Between a robot's elbow and its turning upper arm there is a 2 mm gap. Please bridge it and keep welding dust and splashes out.

Both castings are aluminium. The elbow ends at x = 343 with a 123 H7 seat, 10 mm deep. The upper arm begins at x = 345 with a 124 mm bore, 12 mm deep. Behind these seats both are cast open to about 117 mm. Cables roll round inside, so at least 110 mm must stay clear. The upper arm turns ±175° at up to 360°/s. It runs in its own bearings, so this part carries no load.

The sliding seal is bought: a rubber quad ring with a 2 mm section. The bridge must stay tight from a cold morning to a warm shift. 400 a year.

A plain sleeve fixed in the elbow can reach across the gap and carry the seal on its outside. It is 22 mm long: 10 mm sit in the elbow, and 10 mm reach into the upper arm's bore.

It is 123.1 mm outside, so it is pressed into its seat with 0.1 mm of interference and needs no screws. That strains it by 0.1 / 123, or 56 MPa at most. Aluminium 6061 expands nearly as the castings do, so the press fit lasts through heat and cold.

In the 124 mm bore the sleeve runs 0.45 mm clear, so metal never rubs. The seal's groove is 1.15 mm deep and 3.2 mm wide. With the gap, that gives the 2 mm ring 1.6 mm of room and squeezes it by a fifth.

The bore is 114 mm, so the ring stands only about 1.5 mm inside the cast rooms, and its edges are chamfered for the cables' sake. The ring is turned from tube and anodised.

The model, in build123d:

```python
"""Seam ring, turned about z; z here is the brief's x, along the axis on which the upper arm turns."""

from build123d import *

def rect(u0, v0, u1, v1, r=0):
    return [(u0, v0, r), (u1, v0, r), (u1, v1, r), (u0, v1, r)]


LEAD_IN = 0.5
PRESS = 0.02
O_RING_GROOVE = (1.6, 2.7)
SEAM_SEAT, SEAM_BORE = 123, 124  # the seam ring bridges and seals the gap between elbow and upper arm
TUBE_END = 343


def sketch(corners, plane=Plane.XY):
    area = sum(a[0] * b[1] - a[1] * b[0] for a, b in zip(corners, corners[1:] + corners[:1]))
    with BuildSketch(plane) as drawn:
        Polygon(*(c[:2] for c in corners[::1 if area > 0 else -1]), align=None)
        for u, v, *r in corners:
            if r and r[0]:
                fillet(drawn.vertices().sort_by_distance((u, v, 0))[0], r[0])
    return drawn.sketch


def profile(corners):
    """Half a section, to revolve about z."""
    return sketch(corners, Plane.XZ)


def band(bore, outside, start, end, edge=0):
    """The profile of a plain ring with chamfered edges."""
    a, b = bore / 2, outside / 2
    if not edge:
        return rect(a, start, b, end)
    return [(a + edge, start), (b - edge, start), (b, start + edge), (b, end - edge), (b - edge, end), (a + edge, end), (a, end - edge), (a, start + edge)]


def stepped(outside, inside=()):
    """The profile of a turned piece from its steps (diameter, from, to); every outer corner gets a lead-in."""
    start, end = outside[0][1], outside[-1][2]
    points = [(d / 2, z) for d, *span in outside for z in span] + [(d / 2, z) for d, *span in inside or [(0, start, end)] for z in span][::-1]
    corners = []
    for before, here, after in zip(points[-1:] + points, points, points[1:] + points[:1]):
        a, b = Vector(before) - Vector(here), Vector(after) - Vector(here)
        edge = LEAD_IN if min(a.length, b.length) > 1.2 else 0.3
        corners += [tuple(Vector(here) + side.normalized() * edge)[:2] for side in (a, b)] if here[0] and a.cross(b).Z < 0 else [here]
    return corners


SEAM_RING = [(SEAM_SEAT + 5 * PRESS, TUBE_END - 10, TUBE_END + 12)], [(SEAM_BORE - 10, TUBE_END - 10, TUBE_END + 12)]
SEAM_GROOVE = (SEAM_BORE - 2 * O_RING_GROOVE[0], TUBE_END + 5.4, TUBE_END + 8.6)

with BuildPart() as part:
    revolve(profile(stepped(*SEAM_RING)), Axis.Z)
    revolve(profile(band(SEAM_GROOVE[0], SEAM_BORE + 2, *SEAM_GROOVE[1:])), Axis.Z, mode=Mode.SUBTRACT)

result = part.part
```
